- Purpose: keep the pump motor of a pool robot dry at 2.5 m depth and pass its 35 W of heat to the water.
- Datum: shaft axis, robot's middle = 0; distances along the axis.
- Stator: 63 mm across, from 10 to 66 on the near side, with a notch 4.3 mm wide and 3.3 mm long at the bottom of its inner end; must not turn or slide. Potting compound may fill gaps.
- Board on the far side: 53 mm across, seated at 36, two 2.9 mm screws 21 mm off the axis.
- A cap closes each end at 72, its spigot of 32 mm radius reaching in to 66, with a 66 x 2 O-ring in the cap's face groove (radius 33.2 to 35.9) and six 2.9 mm screws on a 41 mm radius.
- Cable gland M16 x 1.5 on top, its seat 39 mm above the axis. The neck below it fits a 22.4 mm hole, which takes the motor's torque, 0.35 N m at most, and the propellers' thrust.
- Held at ±53 in saddles of 35 mm radius.
- 20,000 a year.

Depth is easy on this part: 25 kPa on a 35 mm radius and a 2.7 mm wall gives 0.3 MPa. Sealing faces and heat decide the shape.

I injection mould it in PP with 30% glass, as one tube 144 mm long, so that only the two end joints need O-rings. Two long cores meet at an inner shoulder 2.5 mm thick, against which the stator stops; the near cap's spigot holds its other end. A 4 mm wide key prevents it from turning. The cores need draft, so the bore opens from about 31.6 to 32.3 mm radius toward the near mouth; compound fills that gap and carries the heat out.

Each mouth has a flange of 36.5 mm radius, wide enough for the O-ring's groove, with six cored lugs. The pockets in the lugs' roots cut the flange back to 35.4 mm, 0.5 mm inside the groove's edge, but the squeezed ring touches it only to about 35 mm, so it still seals. The gland's neck is tapped M16 after moulding. The board stands on two bosses, tied to the shoulder by ribs along the wall. The near core reaches through the shoulder to shape the bosses' undersides, at 24.

The part in CadQuery (millimetres):

```python
"""Motor capsule."""

import math
import cadquery as cq

WALL = 2.5
DRAFT = 1
RIB_DRAFT, PIN_DRAFT = 0.6, 0.55
PILOT = {2.9: 2.3, 3.5: 2.8, 4.2: 3.3}  # for thread-forming screws
BOSS = {2.9: 6.4, 3.5: 7.2, 4.2: 9}
CAPSULE_R, CAPSULE_END, CAPSULE_MOUTH = 35, 72, 32.3
LUG_CIRCLE, LUG_R, LUG_START, LUGS = 41, 3.4, 61, 6
NECK_D, NECK_TOP = 22, 39
CAN_R = 31.5
CAN_T = 2
CAN_END = -10
BOARD_SCREW = 21
BOARD_AT, BOARD_BOSS = 36, 12  # its sockets face the capsule's open mouth
GLAND_D = 16


def near(part):
    """Turns a part's Z to the capsule's near end, -Y."""
    return part.rotate((0, 0, 0), (1, 0, 0), 90)


def far(part):
    """Turns a part's Z to the capsule's far end, +Y."""
    return near(part).rotate((0, 0, 0), (0, 0, 1), 180)


def tan(angle):
    return math.tan(math.radians(angle))


def polar(r, angle):
    return r * math.cos(math.radians(angle)), r * math.sin(math.radians(angle))


def block(x0, x1, y0, y1, tip, root, draft=RIB_DRAFT):
    """A rib of this size at its tip, which grows by its draft down toward root."""
    grow = (tip - root) * tan(draft)
    return (
        cq.Workplane("XY", origin=((x0 + x1) / 2, (y0 + y1) / 2, root))
        .rect(x1 - x0 + 2 * grow, y1 - y0 + 2 * grow)
        .extrude(tip - root, taper=draft)
    )


def turned(*points):
    """A section (r, z) turned about Z."""
    return cq.Workplane("XZ").polyline(points).close().revolve(360, (0, 0, 0), (0, 1, 0))


def post(d, tip, root, draft=RIB_DRAFT):
    """A boss or cored hole of diameter d at its tip."""
    return turned((0, tip), (d / 2, tip), (d / 2 + abs(tip - root) * tan(draft), root), (0, root))


def pin(d, z0, z1):
    return cq.Workplane("XY", origin=(0, 0, z0)).circle(d / 2).extrude(z1 - z0)


def pilot(screw, mouth, end):
    """A cored hole for a thread-forming screw, of its nominal size 5 deep."""
    return post(PILOT[screw] - 2 * (abs(end - mouth) - 5) * tan(PIN_DRAFT), end, mouth, PIN_DRAFT)


def lug_places():
    return [polar(LUG_CIRCLE, 360 * k / LUGS) for k in range(LUGS)]


def lug_cores():
    """The pilot in each lug, and a pocket that cores out its root."""
    roots = [polar(36.8, angle) for angle in (0, 55, 125, 180, 235, 305)]
    pilots = [pilot(2.9, CAPSULE_END, LUG_START - 0.1).translate((x, y, 0)) for x, y in lug_places()]
    pockets = [post(2.6, LUG_START + 2.2, CAPSULE_END).translate((x, y, 0)) for x, y in roots]
    return pilots + pockets


def capsule_bore(start, radius):
    """One end of the capsule's inside, along the pump axis."""
    lip = CAPSULE_MOUTH + 0.5
    return turned(
        (0, start),
        (radius, start),
        (CAPSULE_MOUTH, CAPSULE_END - 0.8),
        (lip, CAPSULE_END),
        (lip, CAPSULE_END + 1),
        (0, CAPSULE_END + 1),
    )


def web_edge():
    """The inner edge (r, z) of a rib that runs down the wall, from a boss of the board to the stator's shoulder."""
    return [(CAN_R - CAN_T - 0.7, BOARD_AT - BOARD_BOSS), (CAN_R - CAN_T - 0.3, CAN_END)]


def board_bosses():
    foot = BOARD_AT - BOARD_BOSS
    web = [
        (BOARD_SCREW, BOARD_AT - 0.5),
        (BOARD_SCREW, foot),
        *web_edge(),
        (CAPSULE_R - 1, CAN_END),
        (CAPSULE_R - 1, BOARD_AT - 0.5),
    ]
    boss = (
        cq.Workplane("XZ")
        .polyline(web)
        .close()
        .extrude(3, both=True)
        .intersect(block(0, CAPSULE_R, -1, 1, BOARD_AT, CAN_END))
        .union(post(BOSS[2.9], BOARD_AT, foot).translate((BOARD_SCREW, 0, 0)))
        .cut(pilot(2.9, BOARD_AT, foot).translate((BOARD_SCREW, 0, 0)))
    )
    return [boss, boss.rotate((0, 0, 0), (0, 0, 1), 180)]


def make_lugs():
    lugs = cq.Workplane("XY", origin=(0, 0, LUG_START))
    for x, y in lug_places():
        if abs(y) < 1:
            lugs = (
                lugs.moveTo(0.8 * x, -LUG_R)
                .lineTo(x, -LUG_R)
                .threePointArc((x + math.copysign(LUG_R, x), 0), (x, LUG_R))
                .lineTo(0.8 * x, LUG_R)
                .close()
            )
        else:
            lugs = (
                lugs.moveTo(x - LUG_R - 0.3, 0.65 * y)
                .lineTo(x - LUG_R, y)
                .threePointArc((x, y + math.copysign(LUG_R, y)), (x + LUG_R, y))
                .lineTo(x + LUG_R + 0.3, 0.65 * y)
                .close()
            )
    lugs = lugs.extrude(CAPSULE_END - LUG_START)
    slopes = (
        cq.Workplane("YZ")
        .polyline([(0, LUG_START), (50, LUG_START + 0.6), (50, 50), (-50, 50), (-50, LUG_START + 0.6)])
        .close()
        .extrude(60, both=True)
    )
    collar = turned(
        (0, 67),
        (CAPSULE_R, 67),
        (CAPSULE_R + 1.5, 68.5),
        (CAPSULE_R + 1.5, CAPSULE_END),
        (0, CAPSULE_END),
    )
    lugs = lugs.cut(slopes).union(collar)
    for core in lug_cores():
        lugs = lugs.cut(core)
    return lugs


def make_motor_capsule():
    lugs = make_lugs()
    capsule = (
        near(pin(2 * CAPSULE_R, -CAPSULE_END, CAPSULE_END))
        .union(near(lugs))
        .union(far(lugs))
        .union(post(NECK_D, NECK_TOP, 20, DRAFT))
        .cut(near(capsule_bore(-CAN_END, CAN_R + 0.08)))
        .cut(far(capsule_bore(CAN_END + WALL, CAN_R)))
        .cut(far(pin(2 * (CAN_R - CAN_T), CAN_END, CAN_END + WALL)))
    )
    for boss in board_bosses():
        capsule = capsule.union(far(boss))
    key = block(-2, 2, -CAN_R - 1, CAN_T - CAN_R, 3 - CAN_END, -CAN_END)
    capsule = capsule.union(near(key))  # keys the stator
    return capsule.cut(pin(GLAND_D, 20, NECK_TOP))  # M16 x 1.5 for the gland


result = make_motor_capsule()
```
